- Seals the top or the bottom edge of a cabinet door against dripping water and 1 mm wires, indoors, -5 to 40 °C.
- Datum: middle line of the body's lip, a rectangle 861.6 × 361.6. The lip is 1.6 thick and stops 3.4 short of the door's flat inner face.
- The door's folded edges stand 10.6 outside that line on every side.
- Upright strips 16 wide, centred on the lip's ends, meet this one at the corners. No joint there may face upwards to the drips.
- Two hand-turned locks close the door, so the whole seal, 2.5 m round, should push back with less than 100 N.
- 2,000 a year.

A low closing force calls for soft foam, not solid rubber. I take self-adhesive semi-closed EPDM strip, 16 × 5, and cut it square to length; no tool is needed.

The lip presses 1.6 into the 5 mm, which is 32%. At about 0.03 N per mm the whole seal pushes back with some 75 N.

The lip is only 1.6 thick, so a width of 16 leaves 7.2 on each side of it for a door that hangs a little off. The strip still clears the door's folded edge by 2.6.

Its length is 877.6: the lip's 861.6 plus 8 at each end. It therefore covers the full width of the upright strips' ends. The joints between them lie level, so none opens upwards to the drips.

The model, in FreeCAD:

```python
"""Door gasket. Along the top and the bottom; it covers the ends of the upright strips, so that drips meet no joint."""

import FreeCAD as App
import Part
from FreeCAD import Vector

SHEET = 1.6
LENGTH = 900
RIM = 20
OPENING_Y = LENGTH / 2 - RIM
GASKET_WIDTH = 16
GASKET_THICK = 5  # soft semi-closed EPDM foam, 6 kPa at a third; the lip presses 1.6 into it with 0.03 N a mm
GASKET_Y = OPENING_Y + SHEET / 2
length = 2 * GASKET_Y + GASKET_WIDTH

strip = Part.makeBox(length, GASKET_WIDTH, GASKET_THICK, Vector(-length / 2, -GASKET_WIDTH / 2, 0))

result = strip
Part.show(result)
```
